This cover closes the side of an outdoor robot arm's shoulder, over a round opening of 284 mm with twelve M8 threads on a 312 mm circle around it. Measured from that face, the end of the joint's drive stands out 40 mm within 156 mm diameter, and a bundle of cables 27 mm thick comes up beside it, runs level at 65 mm from about 76 mm off the axis inward, and turns on the axis into the drive's hollow shaft; rain and dust must stay out to IP54, branches knock against it, and 20 are needed a year.

At 20 a year a deep hollow cover doesn't justify a mould, so it is printed in PA12 powder and painted.

The cables reach 65 + 13.5 = 78.5 mm from the face, and the crown's inside lies at 89 mm, leaving 10.5 mm. Beyond 66 mm from the axis the inside drops to 84 mm, but the bundle stays level out to about 76 mm, so 84 - 78.5 = 5.5 mm is left there. A cone 5 mm lower would leave only 0.5 mm, and the cables would rub as the shoulder turns. From the crown's edge the wall slopes out to the base as a cone, which lets branches slide off; it is about 4.7 mm thick.

The base ring is 336 mm across and 8 mm thick, and lies on sealant. Its twelve screws are 81 mm apart, close enough to press a plastic ring down evenly. Each stands in a 26 mm pocket cut into the cone, with a 4 mm wall behind it to keep the inside closed. The 34 mm bosses that form these walls start at the face and reach 3 mm inward of the ring's edge, so the wall keeps its 4 mm at its foot too. If they started on top of the ring, 8 mm up, the wall would overhang that edge and only 1 mm would join the two, which a knock could crack. The 11.2 mm holes take steel sleeves, so the screws clamp metal and the nylon can't creep away under them.

The crown is stepped and has six small hexagons on it.

CAD program (build123d, mm):

```python
"""Shoulder cone."""

from functools import cache
from math import cos, pi, radians, sin
from build123d import *

CONE_CIRCLE = 312
CONE_SCREWS = 12
CONE_H = 88
CONE_POCKET = 26
CUT = Mode.SUBTRACT


def ring(count, d, start=0):
    return [(d / 2 * cos(radians(start) + 2 * pi * k / count), d / 2 * sin(radians(start) + 2 * pi * k / count)) for k in range(count)]


def shape(corners, plane=Plane.XY):
    """A sketch of corners (x, y), or (x, y, radius) where they are rounded."""
    with BuildSketch(plane) as sketch:
        Polygon(*[c[:2] for c in corners], align=None)
        for x, y, radius in (c for c in corners if len(c) == 3):
            fillet(sketch.vertices().sort_by_distance((x, y, 0))[0], radius)
    return sketch.sketch


def spin(corners, plane=Plane.XY, mode=Mode.ADD):
    """Revolves corners (r, z) about the plane's z."""
    revolve(shape(corners, Plane(plane.origin, x_dir=plane.x_dir, z_dir=-plane.y_dir)), Axis(plane.origin, plane.z_dir), mode=mode)


def rods(points, d, z0, z1, plane=Plane.XY, mode=Mode.ADD, sides=0):
    """Round bosses, or prisms of so many sides that are d across their flats."""
    with BuildSketch(plane.offset(z0)) as sketch:
        with Locations(*points):
            RegularPolygon(d / 2, sides, major_radius=False) if sides else Circle(d / 2)
    extrude(sketch.sketch, z1 - z0, dir=plane.z_dir, mode=mode)


def drill(points, d, z0, z1, plane=Plane.XY):
    rods(points, d, z0, z1, plane, CUT)


SLEEVE_OD = {4: 6, 5: 7.5, 8: 11}


@cache
def make_shoulder_cone():
    """Its screws stand in pockets that notch the cone."""
    r, top, holes = CONE_CIRCLE / 2 + 12, CONE_H, ring(CONE_SCREWS, CONE_CIRCLE)
    skin = [(r, 0), (r, 8), (r - 2, 8), (106, top - 4), (100, top), (70, top), (68, top + 8), (48, top + 8), (48, top + 4), (22, top + 4), (20, top + 12), (0, top + 12)]
    with BuildPart() as cone:
        spin([*skin, (0, top + 1), (66, top + 1), (68, top - 4), (100, top - 4), (r - 8, 8), (142, 8), (142, 0)])
        rods(holes, CONE_POCKET + 8, 0, top / 2 + 8)  # from the face, so that the pockets' walls join the base ring in full
        spin([*skin, (0, 0)], mode=Mode.INTERSECT)
        drill(holes, CONE_POCKET, 8, top)
        rods(ring(6, 70), 12, top + 4, top + 9, sides=6)
        drill(holes, SLEEVE_OD[8] + 0.2, 0, 8)
    return cone.part


result = make_shoulder_cone()
```
